Two upright side plates form a slim tower that carries a robot's racket drive. Along their front legs they need holding apart at two places.

What it must do:
- Keep the plates' inner faces 70 mm apart and parallel.
- Meet a 4.5 mm hole in each plate. The plates are 4.76 mm thick, and M4x12 button-head screws come from outside.
- Stay within the legs, whose nearest edge is 9 mm from the hole's centre.
- Keep clear of a motor whose case comes within 14.4 mm of the same centre.
- Pass on a sideways push of 150 N from one plate to the other, if somebody leans on the tower.

The tower is uncovered, so the piece is seen. We need 30 a year.

A round bar needs no alignment when it is screwed up, and drawn 6061 comes ready to size. It is sawn to 70 mm, then drilled and tapped in a jig.

At 10 mm diameter it stays 4 mm inside the leg's edge and more than 9 mm off the motor. It leaves 3 mm of wall round an M4 thread and a ring of contact round the plate's 4.5 mm hole. In the threaded part the section is about 66 mm², so 150 N along it gives 2.3 MPa.

The screws enter 12 − 4.76 = 7.2 mm. The threads are 12 mm deep, so a screw always pulls the plate tight before it reaches the bottom. Both ends are alike, and the piece can go in either way round. It is anodised black for its place in view.

The part in build123d (millimetres):

```python
"""Tower spacer."""

from build123d import *

FRAME_GAP = 70
SPACER_D = 10
EDGE_BREAK = 0.3
RIVET_HEAD = 0.5
TAPPED = "tapped"
COUNTERSUNK = "countersunk"
DEBURRED = "deburred"
MOUTH_CHAMFERS = {COUNTERSUNK: RIVET_HEAD, DEBURRED: EDGE_BREAK}
Y = Vector(0, 1, 0)


def drilled(holes):
    """The room of holes, each (mouth, way in, diameter, depth); a fifth entry says how it is finished."""
    rooms = []
    for at, way, d, depth, *kind in holes:
        mouth = Plane(origin=at, z_dir=way)
        rooms.append(Solid.make_cylinder(d / 2, depth, mouth))
        if kind and (edge := MOUTH_CHAMFERS.get(kind[0])):
            rooms[-1] += Solid.make_cone(d / 2 + edge, d / 2, edge, mouth)
    return rooms


END_TAPS = [((0, s * FRAME_GAP / 2, 0), Y * -s, 4, 12, TAPPED) for s in (-1, 1)]

with BuildPart() as spacer:
    Cylinder(SPACER_D / 2, FRAME_GAP, rotation=(90, 0, 0))
    add(drilled(END_TAPS), mode=Mode.SUBTRACT)

result = spacer.part
```
